The saddle joins the load port's lift rails to the slide unit that carries its door. Use x from the centre line and z from the door shafts' axis.

Behind it are four rail blocks, 34 x 61 mm, at x ±80, z -57 and 27, with M4 threads on a 26 mm square. In front sits the slide housing: M5 threads at (±50, ±18), holes for 4 mm dowels at (-14, -15) and (14, 15). Its 32 mm bushings stand 10 mm proud at x ±35 and must be kept in. Through the saddle pass 20 mm shafts at x ±35, a 10 mm rod at (-34, 37.5), and a cable bracket at x 47 to 50, z 29 to 45, with an 11.5 mm bundle on its inner side, on tie mounts 8 mm high, so that it reaches in to x 27.5. A sensor flag belongs at x -112, with M3 screws at z -15 and -5, and a chain bracket at x 100, with M4 screws at z -20 and 27, all 6 mm behind the saddle's front face. Bumpers of 12 mm meet the edges at x ±40.

The finished unit goes onto the rails from the front. A stuck door loads it with 154 N, 356.5 mm above the shafts. 300 per year.

A stuck door tries to tip the saddle off its rails. About the lower blocks, 154 x 413.5 / 84 puts 758 N on the upper pair, or 379 N a block.

The saddle is a plate of 212 x 150 x 12 mm, milled from 6061-T6 aluminium because both faces need counterbores and seats. Its height covers the blocks with 2.5 mm to spare. It reaches further to the left, to bring the flag to its sensors. Where window, screw hole and bushing recess leave least, about 18 x 12 mm, 379 N on a 33 mm lever gives about 29 MPa.

Recesses 10 mm deep take the proud bushings. Behind them 2 mm of metal with a 22 mm hole keeps the bushings in and lets the shafts through.

The housing's screws enter from behind, before the unit is mounted; the block screws enter from the front. The upper window passes the cable bracket, and a lower one of 100 x 38 mm saves about 120 g.

The model, in build123d:

```python
"""Lift saddle."""

from collections import namedtuple
from build123d import *

UP, DOWN, FRONT, BACK, LEFT, RIGHT = (0, 0, 1), (0, 0, -1), (0, -1, 0), (0, 1, 0), (-1, 0, 0), (1, 0, 0)


def both(size, about=0):
    return (about - size, about + size)


def grid(us, vs):
    return [(u, v) for u in us for v in vs]


PITCH = {2: 0.4, 3: 0.5, 4: 0.7, 5: 0.8, 6: 1, 8: 1.25, 10: 1.5}
CLEAR = {2: 2.4, 3: 3.4, 4: 4.5, 5: 5.5, 6: 6.6, 8: 9}
HEAD = {2: 3.8, 3: 5.5, 4: 7, 5: 8.5, 6: 10, 8: 13}
PRESS = 0.02
RAIL_SEAT = 1
POCKET_R = 9
DOWEL_D = 4
Guide = namedtuple("Guide", "rail_w rail_h pitch screw seat block_w block_l height holes")
LIFT_GUIDE = Guide(15, 15, 60, 4, 9.7, 34, 61, 28, grid(both(13), both(13)))
AirCylinder = namedtuple("AirCylinder", "bore stroke length width height rod thread hole_offset port_side")
DOOR_CYLINDER = AirCylinder(20, 35, 81, 40, 27, 8, 6, 15, BACK)
PLATE_T = 12
LIFT_RAIL_X = both(80)
SADDLE_T, SADDLE_X, SADDLE_Z = 12, (-112, 100), (-90, 60)
LIFT_RAIL_Y = RAIL_SEAT - PLATE_T
SADDLE_Y = LIFT_RAIL_Y - LIFT_GUIDE.height - SADDLE_T
SADDLE_WINDOWS = [((-14, 54), (25, 49)), (both(50), (-72, -34))]  # the door's lines pass the upper one
LIFT_BLOCKS = grid(LIFT_RAIL_X, [-57, 27])
HOUSING_H = 48
HOUSING_SCREWS, HOUSING_DOWELS = grid(both(50), both(18)), [(-14, -15), (14, 15)]
SHAFTS = grid(both(35), [0])
BUSHING_D = 32
SHAFT_WAY = 22
PUSH_WAY = 14
BUSHING_PROUD, BUSHING_RECESS_D = 10, BUSHING_D + 0.4  # the rear ones reach into the saddle, which shuts them in
PUSH_AT = (-34, (HOUSING_H + DOOR_CYLINDER.height) / 2)
FLAG_HOLES = grid([SADDLE_T / 2], [-15, -5])
LOOP_PLATE_SCREWS = grid([SADDLE_T / 2], [-20, 27])
BELOW = (Align.CENTER, Align.CENTER, Align.MAX)
CUT = Mode.SUBTRACT


def lying(origin, along, up):
    return Plane(origin, x_dir=along, z_dir=up).location


def spots(out, level, points):
    """Places on a face that looks along out; points give the two other coordinates, in the order x, y, z."""
    axis = [abs(c) for c in out].index(1)
    return [lying((*p[:axis], level, *p[axis:]), BACK if axis == 0 else RIGHT, out) for p in points]


def on(frames, places):
    """The places, repeated in one frame or in each of several."""
    return [frame * place for frame in (frames if isinstance(frames, list) else [frames]) for place in places]


def wall(y):
    """An upright sketch plane in x and z; it extrudes toward the front."""
    return Plane.XZ.offset(-y)


def block(xs, ys, zs, mode=Mode.ADD):
    with Locations((sum(xs) / 2, sum(ys) / 2, sum(zs) / 2)):
        Box(abs(xs[1] - xs[0]), abs(ys[1] - ys[0]), abs(zs[1] - zs[0]), mode=mode)


def pocketed(plane, fields, depth):
    with BuildSketch(plane) as sketch:
        for us, vs in fields:
            with Locations((sum(us) / 2, sum(vs) / 2)):
                RectangleRounded(us[1] - us[0], vs[1] - vs[0], POCKET_R)
    extrude(sketch.sketch, depth, mode=CUT)


def drilled(places, d, depth):
    with Locations(*places):
        Cylinder(d / 2, depth, align=BELOW, mode=CUT)


def tapped(places, d, depth):
    """Blind threads; the core hole runs two pitches deeper."""
    drilled(places, d, depth)
    drilled(places, round(d - PITCH[d], 1), depth + 2 * PITCH[d])


def counterbored(places, d, depth):
    drilled(places, CLEAR[d], depth)
    drilled(places, HEAD[d] + 1, d + 0.5)


LIFT_BLOCK_SEATS = [lying((x, LIFT_RAIL_Y - SADDLE_Y, z), UP if z > 0 else DOWN, FRONT) for x, z in LIFT_BLOCKS]  # grease nipples outward
LIFT_BLOCK_SCREWS = on(LIFT_BLOCK_SEATS, spots(UP, LIFT_GUIDE.height + SADDLE_T, LIFT_GUIDE.holes))

with BuildPart() as part:
    block(SADDLE_X, (0, SADDLE_T), SADDLE_Z)
    pocketed(wall(SADDLE_T), SADDLE_WINDOWS, SADDLE_T)
    drilled(spots(FRONT, 0, HOUSING_DOWELS), DOWEL_D - PRESS, SADDLE_T)
    counterbored(LIFT_BLOCK_SCREWS, 4, SADDLE_T)
    counterbored(spots(BACK, SADDLE_T, HOUSING_SCREWS), 5, SADDLE_T)
    drilled(spots(FRONT, 0, SHAFTS), SHAFT_WAY, SADDLE_T)
    drilled(spots(FRONT, 0, SHAFTS), BUSHING_RECESS_D, BUSHING_PROUD)
    drilled(spots(FRONT, 0, [PUSH_AT]), PUSH_WAY, SADDLE_T)
    tapped(spots(LEFT, SADDLE_X[0], FLAG_HOLES), 3, 8)
    tapped(spots(RIGHT, SADDLE_X[1], LOOP_PLATE_SCREWS), 4, 10)

result = part.part
```
